Five oil-filled servos with equal heads work an underwater vehicle's four fins and its trim screw. The head carries the output shaft and closes the servo's can. Heights are from the can's rim, positive toward the fin.

- Shaft: 25 mm, in two bushes (32 outside × 23 long, and 28 × 20) with two seals, 32 × 4.
- Can: 82 mm outside, thread M72 × 1.5, with a 74 mm seal bore at its mouth.
- Reducer: at −20, on four M4 screws on a 60 mm circle, with a 48 mm pilot.
- Mounting: two M6 screws, 100 mm apart.
- Room round the shaft: 38.3 mm up to 58, then 32.3 mm up to 83.
- A 6 mm pin through the shaft's 38 mm hub, at −12, reaches 22 mm from the axis. It must stop at ±35°. The trim servo's shaft makes whole turns, so its pin is only 35 mm long and stays inside the hub.
- An encoder head, 5 × 8 × 6.5 mm, sits just above the hub, at −6.5 to 0 and 18.1 to 23.1 mm from the axis. Its 2 mm lead runs down into the can 29 mm from the axis.
- Fin load: 400 N at 292; torque 35 N m at the peak.
- Sea outside, oil at equal pressure inside.
- 100 a year.

The fin's load acts far outside the servo, so the bushes must stand far apart. A long neck puts the outer one at 60 to 80 mm and the inner one at 0 to 23, 58.5 mm between centres. The outer bush then takes 400 × 280.5 / 58.5 = 1.9 kN, or 3.8 MPa.

The neck is 38 mm across, and 32 from a height of 57, to fit its passage. At the flange it has a 3 mm wall and carries 114 N m: 42 MPa. As the oil balances the sea, no wall has to hold depth pressure.

The stops cost no extra parts: the pin's nose swings in a milled pocket whose walls catch it at ±35°. At 35 N m it presses with about 1.7 kN. A slot opposite holds the encoder head.

Below the 8 mm flange are the can's thread and an O-ring groove. 6061-T6 bar is turned and bored, milled for flats, slot and pocket, drilled in a jig, and hard anodised against the sea.

The model, in build123d:

```python
"""Servo head. The nose of the stock's cross pin swings in a pocket, whose two walls are the fin's hard stops."""

import math
from typing import NamedTuple
from build123d import *

HEAD_R, HEAD_W, HEAD_T, HEAD_BOLT_X, NECK_R, NECK_STEP, BUSH_R, BUSH_L, SEAL_L, RECESS_R = 58, 86, 8, 50, 19, 57, 16, 23, 4, 24
NECK_TIP_R, NECK_END, NECK_BUSH_R, NECK_BUSH_L, NECK_BUSH_Z = 16, 82, 14, 20, 60  # the outer bush lies far up the neck, close to the fin
SPIGOT_L = 20
SPIGOT_R = 37
CAN_THREAD = 72
REDUCER_BOLT_R = 30
STOCK_D = 25
STOCK_HUB_R = 19
CROSS_PIN_D = 6
CROSS_PIN_Z = -12
STOP_R = 22
STOP_ANGLE = 35


def tan(angle):
    return math.tan(math.radians(angle))


def polar(r, angle):
    return r * math.cos(math.radians(angle)), r * math.sin(math.radians(angle))


def pitch_circle(r, count, first=0):
    return [polar(r, first + k * 360 / count) for k in range(count)]


def chamfered(corners):
    """An outline from corners (a, b), or (a, b, chamfer)."""
    points = []
    for k, corner in enumerate(corners):
        here = Vector(*corner[:2])
        if len(corner) == 2:
            points.append(corner)
            continue
        for other in (corners[k - 1], corners[(k + 1) % len(corners)]):
            point = here + (Vector(*other[:2]) - here).normalized() * corner[2]
            points.append((point.X, point.Y))
    return points


def half_section(corners):
    """The sketch of a turned piece, from corners (radius, z)."""
    return Face(Wire.make_polygon([(r, 0, z) for r, z in chamfered(corners)]))


def groove(r, root, z, width):
    return [(r, z), (root, z), (root, z + width), (r, z + width)]


COARSE = {3: 0.5, 4: 0.7, 5: 0.8, 6: 1, 8: 1.25, 10: 1.5, 12: 1.75, 16: 2, 20: 2.5}
CLEARANCE = {3: 3.4, 4: 4.5, 5: 5.5, 6: 6.6, 8: 9, 10: 11, 12: 13, 16: 17, 20: 21}
FLIP = Rot(0, 180, 0)


class Drilling(NamedTuple):
    """A hole from a place whose z points out of the work. depth is that of the full diameter."""
    place: Location
    d: float
    depth: float
    thread: float = 0
    pitch: float = 0
    countersink: float = 0
    reamed: bool = False


def on_bottom(points, z):
    return [Pos(x, y, z) * FLIP for x, y in points]


def plain(places, d, depth, countersink=0):
    return [Drilling(place, d, depth, countersink=countersink) for place in places]


def tapped(places, d, thread, depth=None, pitch=None):
    pitch = pitch or COARSE[d]
    return [Drilling(place, d, depth or thread + 3 * pitch, thread, pitch) for place in places]


def cutters(drillings):
    """What the drills and taps take away."""
    solids = []
    for place, d, depth, thread, pitch, countersink, _ in drillings:
        r, core = d / 2, (d - pitch) / 2
        mouth = [(countersink / 2 + 2, 2), (r, r - countersink / 2)] if countersink else [(r, 2)]
        step = [(r, -thread), (core, -thread)] if thread else []
        foot = [(core, -depth)] if thread < depth else []
        section = half_section([(0, 2), *mouth, *step, *foot, (0, -depth - core * tan(31))])
        solids.append(place * Solid.revolve(section, 360, Axis.Z))
    return solids


SERVO_BOLTS = [(-HEAD_BOLT_X, 0), (HEAD_BOLT_X, 0)]
REDUCER_BOLTS = pitch_circle(REDUCER_BOLT_R, 4, 45)


def can_spigot(z):
    """The thread, its relief and the O-ring groove that a servo's can goes on; its rim stops at z."""
    r, land = CAN_THREAD / 2, SPIGOT_R - 0.1
    return [(r, z - SPIGOT_L, 1), (r, z - 11), (r - 1.2, z - 11), (r - 1.2, z - 8), (land, z - 8, 0.5), *groove(land, SPIGOT_R - 1.6, z - 5.2, 2.8), (land, z)]


SEAL_END = BUSH_L + 2 * SEAL_L
SERVO_HEAD = [(RECESS_R, -SPIGOT_L, 0.5), *can_spigot(0), (HEAD_R, 0, 0.5), (HEAD_R, HEAD_T, 0.5), (NECK_R, HEAD_T), (NECK_R, NECK_STEP, 1),
              (NECK_TIP_R, NECK_STEP), (NECK_TIP_R, NECK_END, 0.5), (STOCK_D / 2 + 0.5, NECK_END), (STOCK_D / 2 + 0.5, NECK_BUSH_Z + NECK_BUSH_L),
              (NECK_BUSH_R, NECK_BUSH_Z + NECK_BUSH_L), (NECK_BUSH_R, NECK_STEP - 2), (NECK_BUSH_R + 0.5, NECK_STEP - 4), (NECK_BUSH_R + 0.5, SEAL_END),
              (BUSH_R, SEAL_END), (BUSH_R, 0, 0.5), (STOCK_HUB_R + 0.5, 0), (STOCK_HUB_R + 0.5, 2.5 - SPIGOT_L), (RECESS_R, 2.5 - SPIGOT_L)]
STOP_FLOOR = CROSS_PIN_Z + CROSS_PIN_D / 2 + 0.5
ENCODER_SLOT = (-26, 10)  # the centre of its end, and its width
HEAD_DRILLINGS = plain(on_bottom(SERVO_BOLTS, 0), CLEARANCE[6], HEAD_T) + tapped(on_bottom(REDUCER_BOLTS, -SPIGOT_L), 4, 9)

with BuildPart() as head:
    revolve(half_section(SERVO_HEAD), Axis.Z)
    Box(3 * HEAD_R, HEAD_W, 3 * NECK_END, mode=Mode.INTERSECT)
    add(cutters(HEAD_DRILLINGS), mode=Mode.SUBTRACT)
    with BuildSketch():
        SlotCenterPoint((ENCODER_SLOT[0] / 2, 0), (ENCODER_SLOT[0], 0), ENCODER_SLOT[1])
    extrude(amount=-SPIGOT_L, mode=Mode.SUBTRACT)
    with BuildSketch(Plane.XY.offset(STOP_FLOOR)) as pocket:
        with BuildLine():
            CenterArc((0, 0), STOP_R, -STOP_ANGLE, 2 * STOP_ANGLE)
            Polyline(polar(STOP_R, STOP_ANGLE), (0, 0), polar(STOP_R, -STOP_ANGLE))
        make_face()
        offset(amount=CROSS_PIN_D / 2)
    extrude(pocket.sketch, -SPIGOT_L, dir=(0, 0, 1), mode=Mode.SUBTRACT)

result = head.part
```
